Design the cross-member that closes each end of a welded cart frame. The cart carries 400 kg and weighs about 60 kg.

- The steel side plates are 80 mm high, with inner faces 782 mm apart.
- The deck rests on the frame at a height of 80 mm above its underside.
- Two castor seats, each 8 mm thick and 110 mm wide, join the inside of the member next to the sides. Their undersides are 22 mm up. Each castor carries about 1.1 kN, 98 mm from the member.
- At one end of the cart, two handle tubes, 20 mm wide across the cart, join the outer face. Their feet are centred 380 mm either side of the middle, and they lean inward by 12°. A person pushes them with 400 N in all, about 815 mm above the frame's underside.
- The two ends should be interchangeable. Indoor use, 400 a year.

Everything that joins this member can be welded to a flat face, so it needs no holes or bends. I saw it from S235 flat bar, 80 × 4 mm, to a length of 782 mm. It fits between the sides and is welded there.

The 80 mm height supports the deck level with the sides. It also gives the handle tubes a long weld. Each tube brings 200 × 775 = 155,000 Nmm to the middle of its weld. Spread along the weld, that acts as a pair of forces about 53 mm apart, or 2.9 kN each. At the upper force the tube's edge is 15 mm from the side plate. The strip between them, held at both edges and about 40 mm high, sees 2,900 × 15/2 ÷ (40 × 4²/6) = 204 MPa. That is close to S235's yield, so this joint needs a load test.

The castor seats are also welded to the sides, so the bar doesn't have to resist their moment alone. With no features of its own, the same piece fits either end, with or without a handle.

The model, in CadQuery:

```python
"""Cart end."""

import cadquery as cq

cart_w = 790
cart_h = 80
cart_t = 4

cart_inner_y = cart_w / 2 - cart_t


def make_cart_end():
    return cq.Workplane("XY").box(
        cart_t, 2 * cart_inner_y, cart_h, centered=(True, True, False)
    )


result = make_cart_end()
```
